- Carries 125 A, and 2.5 kA for 2 s, from a silver contact disc to a terminal block, bare in transformer oil at 15 kV.
- Datum: tail pin axis and front face; x runs towards the disc, y to the left seen from the front with the disc up.
- Pins: 6.35 mm, at x = 0 and 45.5, y = 0. The bar rocks about 0.4° on them.
- Springs: 100 N on the back at each pin.
- Block: flat, against the front at the tail, ending at x = -9.
- Disc: 13.6 mm across, at x = 61.5, y = 0. Its back has a 3.9 × 2 mm spigot and a land 6 mm across, 0.05 high. Its face, 3.5 mm from the land, must stand 3 mm forward of the bar.
- The blade needs at least 75 N, and drags the disc sideways with 44 N.
- Room: y from -10 to 7.5, x to 69.5, 7 mm thick.
- 200 a year.

Rocking on its tail edge, 7 mm behind the first pin, the bar puts 100 × (7 + 52.5) / 68.5 = 87 N on the disc. That bends it most at the upper hole.

Brazing gives the disc a broad joint but softens the copper, so I allow 36 MPa. With 15 mm of width less a 6.9 mm hole, 6.35 mm of thickness gives 26 MPa, and about 30 with the sideways drag. Oxygen-free copper is not embrittled by the flame.

The width goes mostly to the right, where there is room; the left edge is straight at 6.2 mm. Between the holes 12.2 mm is enough.

A seat 0.5 mm deep sets the disc's height. Its 4 mm hole centres the spigot and vents the joint, and its R4 cove holds a fillet of filler.

At 200 a year milling beats a blanking die. Inside corners of R4 suit a 6 mm cutter, and R0.5 edges keep the electric field low.

The part in CadQuery (millimetres):

```python
"""Bar, its back on z = 0; the front face, the brief's datum, is at z = THICK."""

import cadquery as cq

THICK = 6.35  # 1/4 in, which bears the springs when softened by the braze
WIDTH = 15.2  # at the tail and at the swell
WAIST = 12.2
EDGE_Y = 6.2  # straight edge to the line of holes and button
TAIL = 7.5  # tail hole to the end
TAIL_CORNER_R = 3
FLARE_X, FLARE_R = -4, 50  # arc that widens the tail, and where it is widest
SWELL_X, SWELL_R = 42.5, 22  # arc beside the upper hole, and where it is widest
PAD_X, PAD_R = 62, 5.6  # round tip under the button
BLEND_R = 4  # at both ends of the waist, and at the neck
EDGE_R = 0.5  # cut as a chamfer, then tumbled
HOLE_D = 6.9
HOLE_PITCH = 45.5
PIN_HOLES = [(0, HOLE_D, 0.4), (HOLE_PITCH, HOLE_D, 0.15)]  # place, diameter and chamfer
BUTTON_X = HOLE_PITCH + 16
BUTTON_D = 13.6
SEAT_DEPTH = 0.5
COVE_R = 4  # crescent round the button's foot; the braze fills it, but it is drawn empty
SOCKET_D, SOCKET_CHAMFER = 4, 0.3  # drilled through, so that it vents and the filler can be seen from the back
SEAT_Z = THICK - SEAT_DEPTH
SEAT_R = BUTTON_D / 2
HOLES = [*PIN_HOLES, (BUTTON_X, SOCKET_D, SOCKET_CHAMFER)]


def bar_outline():
    """Flare, waist and swell, trimmed to the tail end and the straight edge, and the pad at the tip."""
    wide_y = EDGE_Y - WIDTH
    return (
        cq.Sketch()
        .push([(FLARE_X, wide_y + FLARE_R)])
        .circle(FLARE_R)
        .push([((SWELL_X - TAIL) / 2, EDGE_Y - WAIST / 2)])
        .rect(TAIL + SWELL_X, WAIST)
        .push([(SWELL_X, wide_y + SWELL_R)])
        .circle(SWELL_R)
        .push([((PAD_X - TAIL) / 2, EDGE_Y - WIDTH)])
        .rect(TAIL + PAD_X, 2 * WIDTH, mode="i")
        .push([(PAD_X, EDGE_Y - PAD_R)])
        .circle(PAD_R)
        .clean()
        .reset()
        .vertices("<X")
        .fillet(TAIL_CORNER_R)
        .reset()
        .vertices(cq.selectors.BoxSelector((0, wide_y, -1), (BUTTON_X, 0, 1)))
        .fillet(BLEND_R)
        .reset()
    )


seat = (
    cq.Workplane("XZ")
    .moveTo(BUTTON_X, SEAT_Z)
    .lineTo(BUTTON_X + SEAT_R, SEAT_Z)
    .tangentArcPoint((COVE_R, COVE_R))
    .lineTo(BUTTON_X + SEAT_R + COVE_R, SEAT_Z + 2 * COVE_R)
    .lineTo(BUTTON_X, SEAT_Z + 2 * COVE_R)
    .close()
    .revolve(360, (BUTTON_X, 0), (BUTTON_X, 1))
)

bar = cq.Workplane("XY").placeSketch(bar_outline()).extrude(THICK).cut(seat)
walls = bar.faces().filter(lambda f: abs(f.normalAt().z) < 1e-3)
bar = walls.edges("not |Z").fillet(EDGE_R)

for x, d, size in HOLES:
    bar = bar.cut(cq.Workplane("XY", origin=(x, 0, 0)).circle(d / 2).extrude(THICK))
    rims = cq.selectors.BoxSelector((x - 1, -1, -1), (x + 1, 1, THICK + 1))
    bar = bar.edges(rims).chamfer(size)

result = bar
```
